The pressure at which a forklift's relief valve opens is decided by this small part. Distances run from the face of its seat.

- It closes a 2.5 mm hole in a hardened seat, and lets go at 171 bar.
- It works in an 11.8 mm bore and lifts up to 1 mm.
- Two drain holes, 1.5 mm in diameter, leave the bore 1.5 mm from the seat. They must stay open to the oil.
- A coil spring, 9 mm outside and 6 mm inside, pushes it with 84 N. The spring needs 18 mm, and its far end bears on a face 25 mm from the seat.
- It must reseat without leaking after every opening.
- 2,000 a year.

On a 2.5 mm hole, 171 bar pushes with 4.9 mm² × 17.1 MPa = 84 N, which is the spring's force. The tip is a 60° cone, which centres itself in the hole. It meets a hardened edge at every opening, so the poppet is 100Cr6 at 58 HRC, with the cone ground after hardening.

A head of 11.5 mm diameter guides it in the bore with 0.15 mm all round, and carries the spring. The head starts 4 mm from the seat, beyond the drain holes, so the oil never has to squeeze past it. Its back lies at 7 mm, which leaves the spring its 18.

Behind the head, a 5.7 mm stem runs up inside the spring to keep it straight. It ends at 15 mm, well short of the face at 25. The whole part is turned in one piece.

The part in CadQuery (millimetres):

```python
"""Pilot poppet."""

from math import radians, tan
import cadquery as cq

PILOT_HOLE = 2.5
PILOT_HEAD_D, PILOT_HEAD, PILOT_STEM_D, PILOT_L = 11.5, (4, 7), 5.7, 15


def turned(points):
    """A round body from its half section, given as (radius, place along the axis)."""
    return cq.Workplane("XZ").polyline(points).close().revolve(360, (0, 0), (0, 1))


def pilot_cone():
    """The 60 degree cone that shuts the pilot hole at z = 0, as (radius, z)."""
    return [(r, (r - PILOT_HOLE / 2) / tan(radians(30))) for r in (0.6, PILOT_STEM_D / 2)]


(tip, base), stem, head = pilot_cone(), PILOT_STEM_D / 2, PILOT_HEAD_D / 2

result = turned([(0, tip[1]), tip, base, (stem, PILOT_HEAD[0]), (head, PILOT_HEAD[0]), (head, PILOT_HEAD[1]), (stem, PILOT_HEAD[1]),
                 (stem, PILOT_L - 0.5), (stem - 0.5, PILOT_L), (0, PILOT_L)])
```
